A 9.96 mm round stem slides 25.7 mm in and out of a vacuum chamber, inside a thin edge-welded bellows. This part joins the bellows' moving end to the stem. From the bellows' end plane as datum:

- the bellows is 30 mm outside and 18 mm inside, made of foil, and is joined at its outer rim;
- the stem passes through on the axis and is joined vacuum tight on the side away from the bellows;
- the stem thickens to a 16 mm fork 3 mm from the datum, on the vacuum side, and the part lies against it;
- room air inside the bellows pushes on it with about 45 N;
- the assembly is baked at 150 °C.

The yearly need is 400.

With only 45 N to carry, strength decides nothing here; the two welds do. The part is a disc of stainless 304, 30 mm in diameter and 3 mm thick, which fills the space up to the fork and is located by it.

At the bellows' side the rim has to melt at the same rate as foil. A groove 1.2 mm wide and 1.5 mm deep behind the face leaves a lip only 0.3 mm thick. It also keeps the weld's heat from draining into the disc. Behind the groove the disc returns to its full diameter.

The bore is reamed to 10 mm, which leaves 0.04 mm on the stem's diameter: close enough to centre the bellows. The weld to the stem runs round the fork's 16 mm rim, on the disc's back face. Bar turning suits the shape. Lip, groove and bore are cut before parting off, so they are concentric, and then the back is faced.

The model, in CadQuery:

```python
"""Stem disc."""

import cadquery as cq

STEM_D = 10
DISC_T = 3
BELLOWS_D = 30
LIP_T, LIP_ROOT_D, LIP_RELIEF = 0.3, 27, 1.2  # weld lips for the bellows' end diaphragms


def weld_lip(length):
    """A bellows end, from z = 0: a groove leaves a lip thin enough to melt together with the end diaphragm."""
    return (
        cq.Workplane("XY")
        .circle(BELLOWS_D / 2)
        .extrude(LIP_T)
        .faces(">Z")
        .workplane()
        .circle(LIP_ROOT_D / 2)
        .extrude(LIP_RELIEF)
        .faces(">Z")
        .workplane()
        .circle(BELLOWS_D / 2)
        .extrude(length - LIP_T - LIP_RELIEF)
    )


result = weld_lip(DISC_T).faces(">Z").workplane().hole(STEM_D)
```
